We need the stiffener for the base of a tabletop therapy machine, 600 a year. It lies flat under a thin steel tray and joins everything that stands on the tray to four rubber feet. Datum: centre of the base, x lengthwise.

- Tray: flat underside 331 x 321 mm, corner radius 13.5.
- Four housing posts, M8 screws from below: x -75 and 100, y 40 and 104.
- Elbow-rest guide, 30 mm wide, x -127 to -9 on y -98.5; M6 screws from below at x -107 and -29.
- Feet at x ±151, y ±146. Their M4 screws reach 4.5 mm above the feet.

When a patient leans on the rest, the guide presses down with 310 N at x -127 and pulls up with 160 N at its front screw. Holding the front feet down then takes 41 N of the machine's weight. A patient may also lean on the forearm plate, which the housing carries: 150 N on y -98.5, anywhere from x 30 to 117, all of it through the four posts. The underside gets splashed with disinfectant.

The loads enter at screws and under the guide, so the metal follows lines between them: a 326 x 316 mm rim, two ribs under the post rows and one under the guide, all 24 mm wide but the one under the front posts, which is 40 mm. The six openings between them save weight.

Under the elbow rest's load, the worst place is the guide's rib at its front screw. Taken alone, it carries 41 N × 180 mm = 7.4 N m. Beside the 6.6 mm hole, 17.4 x 5 mm of section is left (72.5 mm³), which gives 102 MPa. S355 has ample margin.

The rib under the front posts bears more, so it is wider. With 150 N on the forearm plate at x 117, that row of posts carries 165 N, of which 138 N goes to the feet's line at y -146. Taken alone, the rib bears 138 N × 186 mm = 25.7 N m at the post at y 40. A 24 mm rib would have 15 x 5 mm of section left beside the 9 mm hole (62.5 mm³), which gives 411 MPa, 16% over the 355 MPa at which S355 yields. At 40 mm, centred on x 100, 31 x 5 mm is left (129 mm³), which gives 199 MPa.

The 5 mm thickness also gives the foot screws their 4.5 mm of thread, so the feet need no nuts. Posts and guide get plain clearance holes, 9 and 6.6 mm.

The part is flat, so laser cutting makes it whole; only the four M4 threads follow. Black paint protects it. The rim stays 2.5 mm inside the tray's flat, clear of the bend.

CAD program (FreeCAD, mm):

```python
"""Base frame. Stiffens the tray under the posts and the guide, and takes the feet."""

import FreeCAD as App
import Part
from FreeCAD import Vector

CLEARANCE = {2: 2.4, 3: 3.4, 4: 4.5, 5: 5.5, 6: 6.6, 8: 9}  # ISO 273, medium
FRAME_L, FRAME_W, FRAME_T, FRAME_RAIL, FRAME_CORNER = 326, 316, 5, 24, 12
FRONT_RIB = 40  # under the front posts, which carry a patient's weight on the forearm plate
FOOT_X = 151
FOOT_Y = 146
FEET = [(i * FOOT_X, j * FOOT_Y) for i in (-1, 1) for j in (-1, 1)]
POST_X, POST_SPAN, MID_Y = (-75, 100), 64, 72
POSTS = [(x, MID_Y + j * POST_SPAN / 2) for x in POST_X for j in (-1, 1)]
GUIDE_X = -127
GUIDE_Y = -98.5
GUIDE_HOLES = (20, 98)
GUIDE_SCREWS = [(GUIDE_X + x, GUIDE_Y) for x in GUIDE_HOLES]


def rounded_plate(left, right, near, far, radius):
    plate = Part.makeBox(right - left, far - near, FRAME_T, Vector(left, near, 0))
    corners = [e for e in plate.Edges if e.BoundBox.ZLength > FRAME_T / 2]
    return plate.makeFillet(radius, corners)


x0, y0, rail = FRAME_L / 2 - FRAME_RAIL, FRAME_W / 2 - FRAME_RAIL, FRAME_RAIL / 2
bays = [(-x0, POST_X[0] - rail), (POST_X[0] + rail, POST_X[1] - FRONT_RIB / 2), (POST_X[1] + FRONT_RIB / 2, x0)]

frame = rounded_plate(-FRAME_L / 2, FRAME_L / 2, -FRAME_W / 2, FRAME_W / 2, FRAME_CORNER)
cuts = []
for left, right in bays:
    for near, far in ((-y0, GUIDE_Y - rail), (GUIDE_Y + rail, y0)):
        cuts.append(rounded_plate(left, right, near, far, 8))
for spots, d in ((POSTS, CLEARANCE[8]), (GUIDE_SCREWS, CLEARANCE[6]), (FEET, 4)):
    for x, y in spots:
        cuts.append(Part.makeCylinder(d / 2, FRAME_T, Vector(x, y, 0)))

result = frame.cut(cuts)
Part.show(result)
```
